Two of these hold the rear cover of a robot's tower to its mast, and we need 800 a year. The cover is a formed ABS half tube with an inside radius of 85 mm. It must show no screws outside.

Take x forward and y sideways from the tower's axis. The mast's rear face is flat, at x = -68 mm, and runs from y = -20 to 40 mm. It is 8 mm thick there, with a 3.4 mm hole at y = 12 mm for each boss. An M3 x 14 screw comes through from the front and goes into a knurled M3 insert, 4 mm across and 6 mm long, that is pressed in hot.

The bosses sit 99.5 and 264.5 mm above the cover's foot. Someone may push or pull the cover's top, at 386.5 mm, with 20 N. Assume that the two bosses take all of it.

The boss fills the space between a flat mast and a round cover, and has to grip both. It is ABS like the cover, so the two bond well, and it is milled to the cover's curve.

The curved face has a radius of 84.85 mm, which leaves 0.15 mm for adhesive. As the screw sits 12 mm off the tower's middle, the curve is lopsided: the boss is 16.9 mm deep at one side and 13.4 mm at the other.

It is 24 mm wide and 20 mm high. A 20 N pull at the top puts 20 x (386.5 - 99.5) / 165 = 35 N on the upper boss. Over 24 x 20 mm that is 0.07 MPa, very little for a bonded joint.

The flat face has a 3.6 mm hole, 8 mm deep, for the insert. That is 2 mm deeper than the insert, and leaves 8 mm of plastic behind it, so neither heat nor screw reaches the cover. The hole is 0.4 mm narrower than the insert. In a 4 mm hole, just as wide as the insert, the knurl would have no plastic to melt into, and the boss could slide off it when the cover is pulled.

The part in build123d (millimetres):

```python
"""Shell boss. Bonded into the rear shell; the origin is the mouth of its insert."""

from build123d import *

TOWER_D = 176
SHELL_WALL = 3
MAST_X = -68
REAR_Y = 12
REAR_BOSS = (24, 20)
X = Vector(1, 0, 0)
SINKS = (Align.CENTER, Align.CENTER, Align.MAX)


def spots(points, out, frame=Location()):
    """A place at each point, its z along out."""
    return [frame * Plane(p, z_dir=out).location for p in points]


def drill(points, out, d, depth):
    with Locations(*spots(points, out)):
        Cylinder(d / 2, depth, align=SINKS, mode=Mode.SUBTRACT)


with BuildPart() as boss:
    with BuildSketch(Plane.XY.offset(-REAR_BOSS[1] / 2)):
        with Locations((-MAST_X, -REAR_Y)):
            Circle(TOWER_D / 2 - SHELL_WALL - 0.15)
        Rectangle(TOWER_D, REAR_BOSS[0], align=(Align.MAX, Align.CENTER), mode=Mode.INTERSECT)
    extrude(amount=REAR_BOSS[1])
    drill([(0, 0, 0)], X, 3.6, 8)  # 0.4 under the insert, whose knurl melts its way in

result = boss.part
```
